A robot's gripper rolls about its own axis on this spindle. Ten a year are needed.

Positions in mm along the axis, from the front face of the front bearing, plus toward the gripper:
- Bearings: two of 15 × 28 × 7, side by side, from −14 to 0.
- Retaining cap: a fixed ring with a 24 hole, from 0 to 3.
- Gripper's back plate: its face is at 8, with four countersunk M3 screws on a 24 circle.
- Gearmotor shaft: diameter 6, from behind, ending at −7; a 2 × 2 key, 12 long, lies from −20 to −8.
- A wall of the housing stands at −25. The heads of the gearmotor's four M2.5 cap screws, on a 17 circle, stand out of it to −22.5.

The motor gives up to 6 Nm. The gripper with a 2 kg load bends the spindle with about 5 Nm, and may also be pulled. The joint is sealed against weather elsewhere.

The small key decides the material. At 6 Nm it pushes with 6 / 0.003 = 2000 N, and 0.8 mm of its height bears in the spindle over 12 mm: 208 MPa. That is too close to the yield of 6061, so I take 7075.

Bending is mild. In the 15 mm journal with its 6 mm bore, 5 Nm makes about 15 MPa.

The spindle is turned from bar. A 19 mm collar bears on the front bearing and passes the cap's hole with 2.5 mm all round. A retaining clip behind the rear bearing takes a pull on the gripper. In front, a 32 mm flange, 4 mm thick, starts 1 mm clear of the cap and takes the four M3 threads.

The keyway is broached through the whole 29 mm, since a broach needs a way out. The rear end stops 4 mm short of the housing's wall, and 1.5 mm short of the screw heads on it.

The part in OpenSCAD (millimetres):

```openscad
// Roll spindle, along z toward the gripper. The front face of the front bearing, the brief's zero, lies at z = 163.

$fn = 96;
eps = 0.01;

CIRCLIP_GROOVE = 14.3;  // DIN 471, for a shaft of 15
TIGHT = 0.01;  // interference of a ring, N7 in its housing and m5 on its shaft
KEY_WIDTH = 2;
KEY_RISE = 1;
ROLL_TO = 163;
ROLL_MOTOR = 134;
ROLL_CAP_T = 3;
ROLL_PCD = 24;
GRIP_AT = 248;
GRIP_BACK = -73;
GRIP_COVER_T = 4;

bore = 6;
lead_in = 0.3;
start = ROLL_MOTOR + 8;
face = GRIP_AT + GRIP_BACK - GRIP_COVER_T;
back = ROLL_TO - 14;
neck = ROLL_TO + ROLL_CAP_T + 1;

// Holes in the front face, on a pitch circle.
module holes(pcd, count, start_angle, d, depth) {
    for (k = [0 : count - 1])
        rotate([0, 0, start_angle + 360 * k / count])
            translate([pcd / 2, 0, face - depth - eps])
                cylinder(d = d, h = depth + 2 * eps);
}

// A broached keyway toward +x in the bore.
module keyway() {
    translate([0, -KEY_WIDTH / 2, start - eps])
        cube([bore / 2 + KEY_RISE, KEY_WIDTH, face - start + 2 * eps]);
}

// The turned piece along z; its bearings lie between a collar and a DIN 471 clip.
module turned() {
    rotate_extrude()
        polygon([
            [14.98 / 2 - lead_in, start],
            [14.98 / 2, start + lead_in],
            [14.98 / 2, back - 1.1],
            [CIRCLIP_GROOVE / 2, back - 1.1],
            [CIRCLIP_GROOVE / 2, back],
            [(15 + TIGHT) / 2, back],
            [(15 + TIGHT) / 2, ROLL_TO],
            [19 / 2 - lead_in, ROLL_TO],
            [19 / 2, ROLL_TO + lead_in],
            [19 / 2, neck],
            [32 / 2 - lead_in, neck],
            [32 / 2, neck + lead_in],
            [32 / 2, face - lead_in],
            [32 / 2 - lead_in, face],
            [bore / 2 + lead_in, face],
            [bore / 2, face - lead_in],
            [bore / 2, start + lead_in],
            [bore / 2 + lead_in, start]
        ]);
}

difference() {
    turned();
    keyway();
    holes(ROLL_PCD, 4, 45, 3, face - neck);
}
```
